One plate per side carries a tracked robot's running gear, inside the track loop and in wet grit; 60 a year. Measured rearward and up from the sprocket axis, it meets a 66 mm drive nose with four M8 threads on an 80 mm circle, straight above, below, before and behind the axis; M12 hull spacers at (382, −54), (367, 88), (542, 101), (697, 51) and (712, −44); M12 ties at (277, 82) and (382, −8); M8 arm pivots at (164, 220, 544, 600; −54) and a pin at (480, 9); M10 arm stops at (122, 262, 502, 642; −54); and a tensioner's M6 threads at (611 and 637, 53.5). The rear axle at (877, −126) pushes forward and 21.5 degrees upward with 10.3 kN in the plate's plane; the idler axle at (624, 130) must move 28 mm down and 16 mm up, and both have 28 mm necks, 11 mm long, with upright flats 20 mm apart.

With so many axes to hold in one plane, a single flat plate is the surest base. I use 12 mm 6061-T6, laser-cut, drilled and powder coated. Steel of that thickness would weigh almost three times as much.

The rear axle's flat is 19.6 mm high, so 10.3 kN presses on 19.6 × 11 mm with 48 MPa at most. The upright flats also stop both axles from turning. The idler's hole is a slot with 44 mm of travel.

Pivots and stops need true positions, so their holes are only 0.2 mm over the screws, at 8.2 and 10.2 mm. They are plugged for the powder coating, which at 0.06 to 0.1 mm a wall would take up most or all of that play. The others have normal clearance. A 66.4 mm bore centres the plate on the drive nose. Three windows take out weight between the fixings.

The part in FreeCAD (millimetres):

```python
"""Inner frame. x runs rearward and y up; the sprocket axis, the brief's datum, stands at (-412, 234)."""

import math
import FreeCAD as App
import Part
from FreeCAD import Vector

SIDES = (-1, 1)  # forward, rearward
CLEAR = {3: 3.4, 4: 4.5, 5: 5.5, 6: 6.6, 8: 9.0, 10: 11.0, 12: 13.5, 20: 21.0}  # ISO 273 medium, but fine for M20


def sind(angle):
    return math.sin(math.radians(angle))


def cosd(angle):
    return math.cos(math.radians(angle))


def ring_of(radius, count, start=0):
    return [(radius * cosd(start + k * 360 / count), radius * sind(start + k * 360 / count)) for k in range(count)]


CARCASS = 12
LUG_H = 16
SPROCKET_AT = (-412, 234)
REAR_WHEEL_R = 80
TREAD = CARCASS + LUG_H
REAR_WHEEL_AT = (465, TREAD + REAR_WHEEL_R)
IDLER_AT = (212, 364)
BOGIE_Y = (-220, 160)
PIVOT_SPREAD, PIVOT_Z = 28, 180
ARM_STOP = 42
INNER_T = 12
PIVOTS = [(y + way * PIVOT_SPREAD, PIVOT_Z) for y in BOGIE_Y for way in SIDES]
ARM_STOPS = [(y + way * (PIVOT_SPREAD + ARM_STOP), PIVOT_Z) for y in BOGIE_Y for way in SIDES]
PINS = PIVOTS + [(68, 243)]  # the last is only a distance piece
TIES = [(-135, 316), (-30, 226)]  # hang the outer frame on the inner
PIN_HOLE, STOP_HOLE = 8.2, 10.2  # close fits, which place pivots and stops
SPACERS = [(-30, 180), (-45, 322), (130, 335), (285, 285), (300, 190)]
TENSION_TRAVEL = (-28, 16)  # let down, the idler passes the guide horns
TENSION_LUG = (34, 40, 15)
TENSION_LUG_Z = 280
TENSION_BOLTS = (-13, 13)
AXLE_NECK = (28, 20)
AXLE_PLAY = 0.4
DRIVE_NOSE_D = 66
NOSE_BOLTS = ring_of(40, 4)


def tangents(circles):
    """For circles (x, y, r) in anticlockwise order: the outward direction of the tangent from each to the next."""
    pairs = zip(circles, circles[1:] + circles[:1])
    return [math.degrees(math.atan2(b[1] - a[1], b[0] - a[0]) - math.acos((a[2] - b[2]) / math.dist(a[:2], b[:2]))) for a, b in pairs]


def plate(edges):
    """A plate of the frame's thickness with the given outline."""
    return Part.Face(Part.Wire(edges)).extrude(Vector(0, 0, INNER_T))


def band(circles):
    """A plate with the outline of a band that runs round circles."""
    ways = tangents(circles)

    def on(k, angle):
        x, y, r = circles[k % len(circles)]
        return Vector(x + r * cosd(angle), y + r * sind(angle), 0)

    edges = []
    for k, way in enumerate(ways):
        middle = ways[k - 1] + (way - ways[k - 1]) % 360 / 2
        edges.append(Part.Arc(on(k, ways[k - 1]), on(k, middle), on(k, way)).toShape())
        edges.append(Part.LineSegment(on(k, way), on(k + 1, way)).toShape())
    return plate(edges)


def holes(points, d):
    """Round holes through the frame, as cylinders to cut."""
    return [Part.makeCylinder(d / 2, INNER_T, Vector(x, y, 0)) for x, y in points]


def axle_slot(at, travel):
    d, flats = (size + AXLE_PLAY for size in AXLE_NECK)
    x, y = at
    side = flats / 2
    corner = travel / 2 + math.sqrt((d / 2) ** 2 - side ** 2)
    end = (travel + d) / 2
    a, b = Vector(x + side, y - corner, 0), Vector(x + side, y + corner, 0)
    c, e = Vector(x - side, y + corner, 0), Vector(x - side, y - corner, 0)
    return plate([
        Part.LineSegment(a, b).toShape(),
        Part.Arc(b, Vector(x, y + end, 0), c).toShape(),
        Part.LineSegment(c, e).toShape(),
        Part.Arc(e, Vector(x, y - end, 0), a).toShape(),
    ])


LUG_BOLTS = [(IDLER_AT[0] + y, TENSION_LUG_Z + TENSION_LUG[2] / 2) for y in TENSION_BOLTS]
FRAME_HOLES = {CLEAR[6]: LUG_BOLTS, CLEAR[8]: [(SPROCKET_AT[0] + a, SPROCKET_AT[1] + b) for a, b in NOSE_BOLTS], PIN_HOLE: PINS, STOP_HOLE: ARM_STOPS,
               CLEAR[12]: SPACERS + TIES}

nose, crest, (low, high) = (*SPROCKET_AT, 70), (*IDLER_AT, 40), TENSION_TRAVEL
frame = band([nose, (ARM_STOPS[0][0], PIVOT_Z, 24), (300, PIVOT_Z, 24), crest])
frame = frame.fuse(band([(250, 190, 30), (*REAR_WHEEL_AT, 36), (IDLER_AT[0], IDLER_AT[1] - 6, 38)])).removeSplitter()

cuts = [
    band([(-305, 228, 22), (-100, 228, 22), (-100, 255, 22), (-305, 262, 22)]),
    band([(24, 222, 14), (34, 310, 20)]),
    band([(120, 226, 20), (215, 226, 20), (120, 270, 20)]),
]
cuts += holes([SPROCKET_AT], DRIVE_NOSE_D + 0.4)
for d, points in FRAME_HOLES.items():
    cuts += holes(points, d)
for at, travel in ((REAR_WHEEL_AT, 0), ((IDLER_AT[0], IDLER_AT[1] + (low + high) / 2), high - low)):
    cuts.append(axle_slot(at, travel))
frame = frame.cut(cuts)

result = frame.removeSplitter()
Part.show(result)
```
